A robot's track is driven by two toothed plates, each 12.7 mm thick, and this part joins them on one axis with 105.6 mm between their facing sides. The track's drive lugs reach in to a radius of 103 mm, two guide rings with a bore of 200.3 mm sit round the part, and the inner toothed plate has a 170 mm hole through which the fixed drive housing, up to 152 mm across, enters. Half the track's peak torque of 260 N m passes through to the inner plate, in mud and water, and four are needed a year.

The shape is a ring between two plates, so it is a length of tube, cut square at 105.6 mm. The length sets the spacing of the two rows of teeth. Extruded tube of this size can be about 1 mm off in diameter, and out of round as well, which is more than the guide rings' play. So the tube is bought with a bore of 190 mm and a thicker wall, and its outside is turned to 200 mm.

The outside is 200 mm. That passes 3 mm under the track's lugs and lets the guide rings slide on with 0.3 mm of play. The wall is 5 mm, which leaves a 190 mm bore: wider than the inner plate's hole, so both plates can be welded from inside, where the beads stay out of the lugs' way.

Strength doesn't set the wall. A torque of 130 N m shears it with 130,000 / (2π × 97.5² × 5) = 0.4 MPa. It is there to weld well to plates of 12.7 mm and to take knocks from stones. 6063 is the usual alloy for such tube and welds readily.

CAD program (FreeCAD, mm):

```python
"""Sprocket drum. Welded to both toothed plates from inside, clear of the track's lugs."""

import FreeCAD as App
import Part
from FreeCAD import Vector

PLATE_13 = 12.7

TUBE_HALF = 210.3
BELT_X = 292
BELT_W = 132
SPROCKET_DRUM_R = 100
SPROCKET_DRUM_WALL = 5
FRAME_OUT = TUBE_HALF + PLATE_13
DISC_Z = (BELT_X - BELT_W / 2 + 0.5 - FRAME_OUT, BELT_X + BELT_W / 2 - 0.5 - PLATE_13 - FRAME_OUT)

height = DISC_Z[1] - DISC_Z[0] - PLATE_13
drum = Part.makeCylinder(SPROCKET_DRUM_R, height)
drum = drum.cut(Part.makeCylinder(SPROCKET_DRUM_R - SPROCKET_DRUM_WALL, height + 2, Vector(0, 0, -1)))

result = drum
Part.show(result)
```
